A mecanum wheel of 152.4 mm diameter carries 15 rollers between two identical discs, the second turned over. Design that disc; we need four a year.

Measure from the disc's outer face and the axle. Roller centres lie 23 mm in and 66.7 mm from the axle, 24° apart. Seen from the inside, each roller's axis leaves this disc leaning 45° anticlockwise. An M3 screw along that axis clamps a sleeve against the disc, so it needs a flat seat square to the axis, 20.5 mm from the roller's centre. Rollers are 19 mm thick.

The inner disc of each wheel sits on a 26.7 mm hub pilot. Both discs lie against a 65 mm spacer, held by six M4 screws on a 50 mm circle.

A roller pushes up to 58 N along its axis. Up to 196 N acts toward the axle, shared by both discs. Nothing but rollers may touch the floor, which is hard and dry.

Fifteen slanted seats would be slow to mill from solid. Here each is a tab bent up from the disc by 45°, which makes it square to its roller. The disc is laser-cut from 2 mm 5052-H32, an alloy that takes the 2 mm inside radius. The tabs are then wiped up one by one over a mandrel, so no press tool is needed.

Each tab is 16.5 mm wide at its bend and narrows to a 4.5 mm radius round a 3.4 mm hole. If one tab took the whole 58 N, 10.5 mm from the start of the bend, the stress would be 58 × 10.5 / 11 mm³ = 55 MPa, well below yield.

A rounded relief at each tooth's root keeps the bend from tearing into the disc. The tabs stay about 2 mm inside the wheel's circle, so only rubber meets a flat floor.

The bore is 27 mm, with six 4.5 mm screw holes. There are also six open 4 mm holes on a 100 mm circle.

CAD program (CadQuery, mm):

```python
"""Left-hand plate."""

import math
import cadquery as cq

WHEEL_D = 152.4
WHEEL_W = 46
ROLLERS = 15
ROLLER_D = 19
ROLLER_ANGLE = 45
SLEEVE_L = 41
SHEET, BEND_R = 2, 2  # the disc's thickness and the inside radius of its bends
TOOTH_ROOT, TOOTH_TIP, RELIEF, EAR_R = 57, 73.5, 2.4, 4.5
WHEEL_BORE, WHEEL_PCD, WHEEL_SCREWS = 27, 50, 6
SPARE_PCD, SPARE_D = 100, 4
CLEAR = {3: 3.4, 4: 4.5, 5: 5.5, 8: 8.4}  # clearance holes
ROLLER_R = (WHEEL_D - ROLLER_D) / 2  # from the axle to a roller's middle
SIN, COS = math.sin(math.radians(ROLLER_ANGLE)), math.cos(math.radians(ROLLER_ANGLE))
EAR_RISE = WHEEL_W / 2 - SHEET - BEND_R * (1 - COS)  # from the end of a tab's bend to the wheel's middle plane
FOLD = (SLEEVE_L / 2 - EAR_RISE * COS) / SIN - BEND_R * SIN  # where that bend starts, beside the roller's middle
EAR_L = EAR_RISE * SIN - (FOLD + BEND_R * SIN) * COS  # from the bend to the screw hole


def toothed_disc(side):
    """What stays flat of a wheel plate."""
    def at(u, v, n):
        a = math.radians(side * n * 360 / ROLLERS)
        return u * math.cos(a) - side * v * math.sin(a), u * math.sin(a) + side * v * math.cos(a)

    disc = cq.Workplane("XY").moveTo(*at(TOOTH_TIP, FOLD, 0))
    for k in range(ROLLERS):
        disc = (
            disc.lineTo(*at(TOOTH_ROOT, FOLD, k))
            .lineTo(*at(TOOTH_ROOT, FOLD - RELIEF / 2, k))
            .threePointArc(at(TOOTH_ROOT - RELIEF / 2, FOLD - RELIEF, k), at(TOOTH_ROOT - RELIEF, FOLD - RELIEF / 2, k))
            .lineTo(*at(TOOTH_TIP, FOLD, k + 1))
        )
    return (
        disc.close()
        .moveTo(0, 0).circle(WHEEL_BORE / 2)
        .polarArray(WHEEL_PCD / 2, 0, 360, WHEEL_SCREWS).circle(CLEAR[4] / 2)
        .polarArray(SPARE_PCD / 2, 180 / WHEEL_SCREWS, 360, WHEEL_SCREWS).circle(SPARE_D / 2)
        .extrude(SHEET)
    )


def ear(side, plane):
    """A tab beyond its bend, which ends on y = 0: a triangle rounded about the screw hole."""
    x, y = ROLLER_R, side * EAR_L
    feet = (TOOTH_TIP, 0), (TOOTH_ROOT, 0)
    touch = []
    for foot, way in zip(feet, (side, -side)):
        dx, dy = foot[0] - x, foot[1] - y
        a = math.atan2(dy, dx) + way * math.acos(EAR_R / math.hypot(dx, dy))
        touch.append((x + EAR_R * math.cos(a), y + EAR_R * math.sin(a)))
    return (
        cq.Workplane(plane)
        .moveTo(*touch[0])
        .lineTo(*feet[0])
        .lineTo(*feet[1])
        .lineTo(*touch[1])
        .threePointArc((x, y + side * EAR_R), touch[0])
        .close()
        .moveTo(x, y).circle(CLEAR[3] / 2)
        .extrude(SHEET)
    )


side = -1

slope = cq.Plane(
    origin=(0, side * (FOLD + (SHEET + BEND_R) * SIN), (SHEET + BEND_R) * (1 - COS)),
    xDir=(1, 0, 0),
    normal=(0, -side * SIN, COS),
)
tab = (
    cq.Workplane("XZ", origin=(0, side * FOLD, 0))
    .moveTo((TOOTH_ROOT + TOOTH_TIP) / 2, SHEET / 2)
    .rect(TOOTH_TIP - TOOTH_ROOT, SHEET)
    .revolve(ROLLER_ANGLE, (0, SHEET + BEND_R), (side, SHEET + BEND_R))
    .union(ear(side, slope))
)

plate = toothed_disc(side)
for k in range(ROLLERS):
    plate = plate.union(tab.rotate((0, 0, 0), (0, 0, 1), k * 360 / ROLLERS))

result = plate
```
